- The visible ball of a toy dinosaur's eye: 200,000 a year, two to a robot.
- Sits in a round ABS well, 12.4 mm across at its floor. Datum: that floor, z = 0.
- The floor is 3.0 mm thick with a 3.0 mm round hole through its centre. The ball must hold there without glue, pushed in by a child.
- The ring's rim is at z = 4.5. A lid lies on the rim and covers everything more than 1.2 mm above the eye's centre.
- The part below the lid is seen, and should be smooth and free of moulding marks.
- It carries no load.

Looks decide most of this small ABS moulding. The dome is 12.2 mm across and rises to 4.4 mm, so it fills the well and still passes under the lid.

A solid dome would sink as it cools and spoil the shine. The underside is therefore hollowed in a ring round the stem, which leaves a shell of about 1.35 to 1.7 mm.

The stem is hollow too. Solid, it would be 3.4 mm thick, more than twice as thick as the shell in front of it, and would draw a dimple in the middle of the eye, where the lid doesn't hide it. So a blind hole runs up its middle from the peg's tip, 5.9 mm deep, 1.6 mm across at its mouth and 1.5 mm at its end. That leaves 1.5 mm under the crown, 0.95 mm round the hole where the stem meets the dome, and 0.6 mm at the peg's flats, which thins to 0.35 mm at the very end of the tapered tip.

The stem ends in a hexagon peg, 3.0 mm long and 3.2 mm over its corners. In the 3 mm hole only the corners crush, so a child can press it home, and it can be set at any angle.

That matters for the gate. It sits on a flat cut 0.5 mm into the edge, where its stub can't rub the well's wall. The child turns the flat upward, and the lid hides it. The mould parts at the dome's rim.

CAD program (CadQuery, mm):

```python
"""Eyeball."""

import math
import cadquery as cq

HOLE = 3
CRUSH = 0.2  # a pressed peg is a prism whose corners are this much larger than its round hole; only they give way, so it presses into ABS and acetal, never into SAN
TIP = 0.5

GATE_SINK = 0.5
EYEBALL_D = 12.2


def peg(length, hole):
    """A peg that presses into a round hole, down from the origin."""
    down = cq.Workplane(cq.Plane((0, 0, 0), (1, 0, 0), (0, 0, -1)))
    shank = down.polygon(6, hole + CRUSH).extrude(length - TIP)
    tip = down.workplane(offset=length - TIP).polygon(6, hole + CRUSH).extrude(TIP, taper=25)
    return shank.union(tip)


EYE_STEM = HOLE
EYE_FLOOR = 3
CORE_D, CORE_L = (1.6, 1.5), 5.9  # the stem's blind hole: across its mouth and its end, and its depth

r, rise = EYEBALL_D / 2, 3.4
ball = (r * r + rise * rise) / (2 * rise)
half = math.asin(r / ball) / 2  # from the top of the dome to the middle of its arc

body = (
    cq.Workplane("XZ")
    .polyline([(0, 0), (1.65, 0), (1.7, rise - 0.75), (r - 1.5, 0.8), (r - 1.45, 0), (r, 0), (r, 1)])
    .threePointArc((ball * math.sin(half), rise + 1 - ball + ball * math.cos(half)), (0, rise + 1))
    .close()
    .revolve(360, (0, 0), (0, 1))
)

# a flat under the lid keeps the gate's stub off the ring's wall
flat = (
    cq.Workplane("XY")
    .box(2 * r, 1 + GATE_SINK, rise, centered=(True, False, False))
    .translate((0, r - GATE_SINK, 0))
)
body = body.cut(flat).union(peg(EYE_FLOOR, EYE_STEM))

# a solid stem would draw a dimple in the middle of the dome
core = cq.Solid.makeCone(CORE_D[0] / 2, CORE_D[1] / 2, CORE_L, pnt=cq.Vector(0, 0, -EYE_FLOOR))

result = body.cut(cq.Workplane(obj=core))
```
